At the rear of each robot an operator needs the emergency stop, main switch and charging socket together. This housing holds them. It stands on a 3 mm steel plate with two screw holes, 14 mm either side of its centre, for tapping screws from below.

From that centre, x points aft and y to the robot's right. The robot's axis lies 189.5 mm ahead and 62 mm to the right, and nothing, the stop's head included, may pass 222.5 mm from that axis. On the same side the battery slides past at 28 mm.

The stop needs a 16 mm panel hole; its body is 28 mm deep and its head 24 mm wide and 17 mm tall, bevelled from 13 mm up to a width of 18 mm at 16 mm. The switch snaps into 19.2 x 12.9 mm and stands 5 mm proud. The socket has an M8 thread. Leads come from ahead. Expect firm presses by hand, indoors; 60 a year.

The stop must be easy to hit, and the switch hard to knock. I set the panel 6 mm inside the side walls. The switch, 5 mm proud, is then sheltered, while the stop's head still stands 11 mm beyond them.

Powder-printed PA12 makes panel, walls and base in one piece without tooling. The box is 27 x 50 x 62 mm. Half its width is 25 mm, which leaves 3 mm to the passing battery, and the stop's head just stays inside the allowed radius: the upper edge of its bevel, 213 mm aft of the robot's axis and up to 63 mm to the left, reaches 222.1 mm.

The stop's body is deeper than the space behind the panel, so the box is open ahead and above. That also lets fingers reach nuts and leads. The stop sits low, at height 24, with switch and socket side by side at 50. Walls and panel are 2.5 mm thick. The base is 11 mm, so that a 13 mm tapping screw grips over 10 mm.

CAD program (CadQuery, mm):

```python
"""End box. Open ahead and above; its side walls guard the panel."""

import cadquery as cq

END_BOX = (27, 50, 62)
END_WALL = 2.5
END_BOX_FLOOR, END_BOX_SCREWS, END_RECESS = 11, (-14, 14), 6
STOP_AT, SWITCH_AT, JACK_AT = (8, 24), (-9, 50), (12, 50)  # across the aft panel and up
PANEL_X = END_BOX[0] / 2 - END_RECESS
PILOT = 2.3
UP = (True, True, False)


d, w, h = END_BOX
space = cq.Workplane("XY").box(d, w - 2 * END_WALL, h, centered=UP)
screws = (
    cq.Workplane("XY")
    .pushPoints([(0, y) for y in END_BOX_SCREWS])
    .circle(PILOT / 2)
    .extrude(END_BOX_FLOOR)
)
panel_holes = (
    cq.Workplane("YZ", origin=(PANEL_X, 0, 0))
    .moveTo(*STOP_AT).circle(16.4 / 2)  # 16 mm panel hole
    .moveTo(*JACK_AT).circle(8.4 / 2)
    .moveTo(*SWITCH_AT).rect(19.2, 12.9)  # KCD1 cut-out
    .extrude(-END_WALL)
)

box = (
    cq.Workplane("XY")
    .box(d, w, h, centered=UP)
    .edges("|Z")
    .fillet(1)
    .cut(space.translate((PANEL_X - END_WALL - d / 2, 0, END_BOX_FLOOR)))
    .cut(space.translate((PANEL_X + d / 2, 0, END_BOX_FLOOR)))
    .cut(screws)
    .cut(panel_holes)
)

result = box
```
